The last turning piece of a welding robot's wrist carries the torch, and the torch's 22 mm cable runs through it with room to bend, in a clear 50 mm bore. Its front face is the datum: there the tool needs a 62 h6 pilot 6 mm long, eight M4, 8 mm deep, on a 56 mm circle, and a 4 H7 dowel hole midway between two of them. Behind lie a seal for an 80 mm shaft (6 to 16 mm), a 60 x 90 x 13 crossed roller bearing (19 to 32), a pressed-on ring gear of bore 59.96 (32 to 53) and a seal for a 55 mm shaft (56.5 to 61.5); everything must end before 66. Payload is 10 kg with a 22 N m moment, peak drive torque 30 N m, speed 610°/s. Yearly number: 1,500.

Diameters that fall toward the rear let bearing and gear go on in turn from behind: 80 for the front seal, then a 70 mm shoulder that the bearing's inner ring rests on, then 60 for bearing and gear together, then 55 for the rear seal. One straight 50 mm bore runs through all 65 mm, so the piece is turned from tube.

Strength of the body is no problem: at the 60 mm seat, 22 N m gives 2 MPa. The tight place is the tool face. An M4 thread on a 56 mm circle has only 1 mm of metal left toward the bore and 1 mm toward the pilot, which is why this small ring is 42CrMo4.

The bearing seat is 0.02 mm oversize for a press fit. The gear sits 0.06 mm tight on the same diameter, which presses it on with about 17 MPa; at a friction of 0.1 that holds some 200 N m, against a peak of 30. The seat is ground, as are the pilot and both seal tracks. Threads and dowel hole are cut last, on the mill.

Both seals meet this piece lip first, and 0.5 mm chamfers, which reach down to only 79 and 54 mm, could fold or cut the lips. So the front edge of the 80 has a smooth bevel, 30° to the axis, down to 75.5 mm, and the rear end of the 55 a like one down to 52 mm, which leaves 0.5 mm of end face beside the bore's chamfer. The bevels are 3.9 and 2.6 mm long, and both end clear of where the lips run.

The model, in build123d:

```python
"""Tool flange. z runs along its axis toward the torch: the front face, from which the brief measures, lies at z = 100, and the rear end at z = 35."""

from collections import namedtuple
from math import acos, atan2, cos, degrees, hypot, radians, sin, tan
from build123d import *

def polar(r, angle, at=(0, 0)):
    return at[0] + r * cos(radians(angle)), at[1] + r * sin(radians(angle))


def bolt_circle(d, count, start=0, at=(0, 0)):
    return [polar(d / 2, start + 360 * k / count, at) for k in range(count)]


Flat = namedtuple("Flat", "side level")
Bore = namedtuple("Bore", "side level d depth at fit", defaults=((0, 0), False))
Pocket = namedtuple("Pocket", "side level arcs depth")
Tapped = namedtuple("Tapped", "side level points d depth")
Reamed = namedtuple("Reamed", "side level points d depth")
Slanted = namedtuple("Slanted", "hole places side", defaults=(None,))  # a hole at places that lie on none of the six sides
PITCH = {3: 0.5, 4: 0.7, 5: 0.8, 6: 1, 8: 1.25, 10: 1.5, 12: 1.75, 16: 2}
TAP_DRILL = {3: 2.5, 4: 3.3, 5: 4.2, 6: 5, 8: 6.8, 10: 8.5, 12: 10.2, 16: 14}
TAP_RUN_OUT = 2.5  # pitches of drilled hole under a thread
LEAD_IN = 0.5
TIGHT = 0.02
FLANGE_X = 100
PASSAGE = 50  # clear bore for the torch cable
TWIST_BEARING = (60, 90, 13)
TWIST_SEAL = (80, 100, 10)
TAIL_SEAL = (55, 63, 5)
HEAD_X = (38, 79)
CAP_X = FLANGE_X - 6
WRIST_SLOT = (26, 34)
FLANGE_PILOT, FLANGE_PCD = 62, 56
FLANGE_HOLES, FLANGE_DOWEL = bolt_circle(FLANGE_PCD, 8, 22.5), polar(FLANGE_PCD / 2, 90)
RING_ROOM_X = 43.5
Turned = namedtuple("Turned", "outside inside")
TOOL_FLANGE = Turned(
    [(TAIL_SEAL[0], WRIST_SLOT[1] + 1, RING_ROOM_X + 2), (TWIST_BEARING[0] + TIGHT, RING_ROOM_X + 2, HEAD_X[1] + 2), (70, HEAD_X[1] + 2, HEAD_X[1] + 4),
     (TWIST_SEAL[0], HEAD_X[1] + 4, CAP_X), (FLANGE_PILOT - 0.01, CAP_X, FLANGE_X)], [(PASSAGE, WRIST_SLOT[1] + 1, FLANGE_X)])
TOOL_FLANGE_CUTS = [Tapped("+Z", FLANGE_X, FLANGE_HOLES, 4, 8), Reamed("+Z", FLANGE_X, [FLANGE_DOWEL], 4, 6)]
# Smooth bevels that spread the seals' lips: the track's diameter, the bevel's small end, its level, and the way it looks along z
SEAL_BEVELS = [(TWIST_SEAL[0], 75.5, CAP_X, 1), (TAIL_SEAL[0], 52, WRIST_SLOT[1] + 1, -1)]


def point(side, level, u=0, v=0):
    return Vector({"X": (level, u, v), "Y": (u, level, v), "Z": (u, v, level)}[side[-1]])


def outward(side):
    return point(side, -1 if side[0] == "-" else 1)


def spot(side, level, at=(0, 0), turn=0):
    """A place on a face: z points out of it, and x lies `turn` degrees from u toward v."""
    return Plane(point(side, level, *at), point(side, 0, *polar(1, turn)), outward(side)).location


def tangents(arcs):
    """Where the straight runs leave and meet the arcs (u, v, r), which go round anticlockwise; r < 0 is hollow, r = 0 a corner."""
    runs = []
    for (u, v, r), (u2, v2, r2) in zip(arcs, arcs[1:] + arcs[:1]):
        normal = degrees(atan2(v2 - v, u2 - u) - acos((r - r2) / hypot(u2 - u, v2 - v)))
        runs.append((polar(r, normal, (u, v)), polar(r2, normal, (u2, v2)), normal))
    return runs


def contour(arcs, grow=0):
    """The sketch bounded by these arcs and the tangents between them."""
    arcs = [(u, v, r + grow) for u, v, r in arcs]
    runs = tangents(arcs)
    with BuildSketch() as sketch:
        with BuildLine():
            for (u, v, r), (_, start, before), (end, onward, after) in zip(arcs, runs[-1:] + runs, runs):
                if r:
                    turn = (after - before) % 360 if r > 0 else -((before - after) % 360)
                    ThreePointArc(start, polar(r, before + turn / 2, (u, v)), end)
                Line(end, onward)
        make_face()
    return sketch.sketch


def corner_arcs(corners):
    """The arcs of a polygon whose corners are (u, v) or (u, v, radius)."""
    if sum(a[0] * b[1] - a[1] * b[0] for a, b in zip(corners, corners[1:] + corners[:1])) < 0:
        corners = corners[::-1]
    arcs = []
    for a, b, c in zip(corners[-1:] + corners, corners, corners[1:] + corners[:1]):
        come, go = degrees(atan2(b[1] - a[1], b[0] - a[0])), degrees(atan2(c[1] - b[1], c[0] - b[0]))
        turn = (go - come + 180) % 360 - 180
        r = (b[2] if turn > 0 else -b[2]) if len(b) > 2 else 0
        arcs.append((*polar(r / cos(radians(turn / 2)), come + turn / 2 + 90, b), r))
    return arcs


def polygon(corners):
    return contour(corner_arcs(corners))


def across(axis, level):
    return {"X": Plane.YZ.offset(level), "Y": Plane.XZ.offset(-level), "Z": Plane.XY.offset(level)}[axis]


def pad(sketch, axis, start, end, edge=0, mode=Mode.ADD, draft=0):
    """Extrudes a sketch from one level to another; `edge` rounds the far end, or (near, far) both, and `draft` narrows it."""
    with BuildPart() as feature:
        way = point(axis, end - start).normalized()
        extrude([face if face.normal_at().dot(way) > 0 else -face for face in (across(axis, start) * sketch).faces()], amount=abs(end - start), taper=draft)
        for level, r in zip((start, end), edge if isinstance(edge, tuple) else (0, edge)):
            if r:
                fillet(edges_at(feature, axis, level), r)
    add(feature.part, mode=mode)


def cut(sketch, axis, start, end, edge=0, draft=0):
    pad(sketch, axis, start, end, edge, Mode.SUBTRACT, draft)


def spin(section, at=Location(), mode=Mode.ADD):
    """Revolves a section of corners (r, z) or (r, z, radius) about the z axis of a place, or of each of several."""
    with BuildPart() as feature:
        revolve(Plane.XZ * polygon(section), axis=Axis.Z)
    add([place * feature.part for place in (at if isinstance(at, list) else [at])], mode=mode)


def edges_at(builder, axis, level):
    way = point(axis, 1)
    return [e for e in builder.edges() if all(abs((e @ t).dot(way) - level) < 1e-4 for t in (0, 0.4, 1))]


def hole_section(f):
    """The section of a bore or hole, with its mouth at z = 0."""
    r, above = f.d / 2, 0.5
    if isinstance(f, Bore):
        mouth = [(r, -LEAD_IN), (r + LEAD_IN, 0), (r + LEAD_IN, above)] if f.fit else [(r, above)]
        return [(0, above), (0, -f.depth), (r, -f.depth), *mouth]
    if isinstance(f, Tapped):
        core, floor = TAP_DRILL[f.d] / 2, f.depth + TAP_RUN_OUT * PITCH[f.d]
        return [(0, above), (0, -floor - core * tan(radians(20))), (core, -floor), (core, -f.depth), (r, -f.depth), (r, above)]
    if isinstance(f, Reamed):
        return [(0, above), (0, -f.depth - 1 - (r - 0.1) * tan(radians(20))), (r - 0.1, -f.depth - 1), (r - 0.1, -f.depth), (r, -f.depth), (r, above)]
    mouth = [(r, -f.sink[1]), (f.sink[0] / 2, -f.sink[1]), (f.sink[0] / 2, above)] if f.sink else [(r, above)]
    return [(0, above), (0, -f.depth - 0.5), (r, -f.depth - 0.5), *mouth]


def machine(features):
    """Cuts the bores, pockets and holes of a list. Flats are passed over."""
    for f in features:
        if isinstance(f, Pocket):
            sign = -1 if f.side[0] == "-" else 1
            cut(contour(f.arcs), f.side[1], f.level + sign * 0.5, f.level - sign * f.depth)
        elif isinstance(f, Slanted):
            spin(hole_section(f.hole), f.places, Mode.SUBTRACT)
        elif not isinstance(f, Flat):
            spin(hole_section(f), [spot(f.side, f.level, p) for p in ([f.at] if isinstance(f, Bore) else f.points)], Mode.SUBTRACT)


def turned_line(steps, way):
    """The corners (r, z) along a row of steps, with a chamfer on each edge that stands out; way is 1 outside and -1 inside."""
    line = []
    for k, (d, start, end) in enumerate(steps):
        for near, z, inward in ((k - 1, start, 1), (k + 1, end, -1)):
            rise = way * (d - steps[near][0]) / 2 if 0 <= near < len(steps) else 9
            edge = LEAD_IN if d > 20 else 0.3
            corner = [(d / 2 - way * edge, z), (d / 2, z + inward * edge)] if rise > edge else [(d / 2, z)]
            line += corner[::inward]
    return line


def turn(piece):
    outside = turned_line(piece.outside, 1)
    spin(outside + (turned_line(piece.inside, -1) or [(0, outside[0][1]), (0, outside[-1][1])])[::-1])


def cut_bevel(track, tip, level, way):
    """Cuts a bevel of 30 degrees to the axis, from the track's diameter down to the tip's."""
    inner, outer = tip / 2 - 0.5, track / 2 + 0.5
    near, far = (level - way * (r - tip / 2) / tan(radians(30)) for r in (inner, outer))
    spin([(inner, near), (outer, far), (outer, near)], mode=Mode.SUBTRACT)


piece = TOOL_FLANGE
features = TOOL_FLANGE_CUTS

with BuildPart() as part:
    turn(piece)
    for bevel in SEAL_BEVELS:
        cut_bevel(*bevel)
    machine(features)

result = part.part
```
